- The underside of a robot's vacuum gripper: it spreads suction over a carton's top and carries the parts inside.
- Datum: centre of its upper face. Side walls, 90 mm apart inside, reach 10 mm below it, with screw holes 5 mm below it and 26 mm either side of centre. Front and back panels, inner faces 42 mm from centre, end at the same depth.
- The ejector stands on the floor. Its 18 mm spigot, 9 long with an O-ring, lies 25 mm behind centre.
- A circuit board has four M3 standoffs on 74 × 36 mm, centred 17 mm in front.
- A 44 × 1.5 mm filter disc must guard the suction. A foam seal is glued underneath.
- Hold 7 kg cartons, 300 high, at 60 kPa and 4 m/s² sideways, with a factor of 2.
- Within 100 mm square; light. 300 a year.

Tipping sizes the opening. An 80 mm square at 60 kPa pulls 380 N, or 18 N m about the edge of a 96 mm sole. The carton asks 7 × 9.81 × 0.048 + 7 × 4 × 0.15 = 7.5 N m, so the factor is 2.4. The 8 mm rim left round the opening takes the foam.

The opening is a recess 2 mm deep, which hides the 1.5 mm filter. Behind the disc a 36 mm room lets air through most of its area and leaves a 4 mm rim for glue. A 12 mm way leads up to the ejector's 18 mm seat.

Above the sole, a ledge carries the walls and panels, and a step of 90 × 83 mm fits between them with two M4 threads a side. A pocket 14 mm deep under the board saves about 80 g. It leaves 7 mm of metal, and 3 mm where the filter's room runs under its edge; even there 0.5 × 0.06 × 38² / 3² gives only about 5 MPa.

Ports, pocket and ledges on several faces call for milling, from 6061-T6 plate, then black anodising.

The part in CadQuery (millimetres):

```python
"""Gripper floor. The centre of its upper face lies at (0, 0, -114); y points to the back."""

import math
import cadquery as cq

PITCH = {3: 0.5, 4: 0.7, 5: 0.8, 6: 1, 8: 1.25, 10: 1.5, 20: 2.5}
BOARD_MARGIN = 4
GRIPPER_BOX = 94
GRIPPER_HIGH = 124
STEP_HIGH = 10
SIDE_THICK = 2
PANEL_THICK = 3
NECK_HIGH = 5
SOLE = 96
SOLE_THICK = 8
PLENUM = 80
DRIVER_BOARD, DRIVER_AT, FLOOR_POCKET, FLOOR_POCKET_DEEP = (82, 44), -17, (60, 38), 14
EJECTOR_SPIGOT = 18
EJECTOR_SPIGOT_LONG = 9
SUCTION = 12
STEP_X, PANEL_Y = GRIPPER_BOX / 2 - SIDE_THICK, GRIPPER_BOX / 2 - SIDE_THICK - PANEL_THICK
STEP_Y = PANEL_Y - 0.5
FLOOR_TOP, SOLE_FACE = STEP_HIGH - GRIPPER_HIGH, -GRIPPER_HIGH - NECK_HIGH - SOLE_THICK
SIDE_SCREWS = [(y, 0) for y in (-26, 26)]
PORT_AT, FILTER_AT = (0, 25), (0, 16)  # in the floor
PLENUM_DEEP = 2
FILTER_ROOM = 36


def block(wide, deep, radius, z, high, centre=(0, 0)):
    """A block that stands on z, with rounded upright edges."""
    return (
        cq.Workplane("XY", origin=(*centre, z))
        .box(wide, deep, high, centered=(True, True, False))
        .edges("|Z")
        .fillet(radius)
    )


def tapped(places, d, depth):
    """Cutters for blind threads that go in against the normal of the workplane. depth is that of the thread."""
    drill = round(d - PITCH[d] + 0.02, 1)
    drilled = depth + 3 * PITCH[d]
    tip = drilled + drill / 2 / math.tan(math.radians(70))
    hole = (
        cq.Workplane("XZ")
        .polyline([(0, 0), (d / 2, 0), (d / 2, -depth), (drill / 2, -depth), (drill / 2, -drilled), (0, -tip)])
        .close()
        .revolve(360, (0, 0, 0), (0, 1, 0))
        .val()
    )
    return places.eachpoint(lambda place: hole.moved(place), useLocalCoordinates=True)


floor = (
    block(SOLE, SOLE, 3, SOLE_FACE, SOLE_THICK)
    .union(block(2 * STEP_X + 2, 2 * STEP_X, 2, SOLE_FACE + SOLE_THICK, NECK_HIGH))
    .union(block(2 * STEP_X, 2 * STEP_Y, 2, -GRIPPER_HIGH, STEP_HIGH))
    .cut(block(PLENUM, PLENUM, 9, SOLE_FACE, PLENUM_DEEP))
    .cut(block(*FLOOR_POCKET, 9, FLOOR_TOP - FLOOR_POCKET_DEEP, FLOOR_POCKET_DEEP, (0, DRIVER_AT)))
)

# behind the filter
floor = floor.cut(
    cq.Workplane("XY", origin=(*FILTER_AT, SOLE_FACE)).circle(FILTER_ROOM / 2).extrude(3 * PLENUM_DEEP)
)

# for the ejector's spigot
floor = (
    floor.faces(">Z")
    .workplane(origin=(*PORT_AT, FLOOR_TOP))
    .cskHole(EJECTOR_SPIGOT, EJECTOR_SPIGOT + 2, 90, depth=EJECTOR_SPIGOT_LONG + 1)
    .faces(">Z")
    .workplane(origin=(*PORT_AT, FLOOR_TOP))
    .hole(SUCTION, FLOOR_TOP - SOLE_FACE - PLENUM_DEEP)
)

board_threads = tapped(
    cq.Workplane("XY", origin=(0, DRIVER_AT, FLOOR_TOP)).rarray(
        DRIVER_BOARD[0] - 2 * BOARD_MARGIN, DRIVER_BOARD[1] - 2 * BOARD_MARGIN, 2, 2
    ),
    3,
    6,
)
side_threads = tapped(
    cq.Workplane("YZ", origin=(STEP_X, 0, FLOOR_TOP - STEP_HIGH / 2)).pushPoints(SIDE_SCREWS), 4, 9
)

result = floor.cut(board_threads).cut(side_threads).cut(side_threads.mirror("YZ"))
```
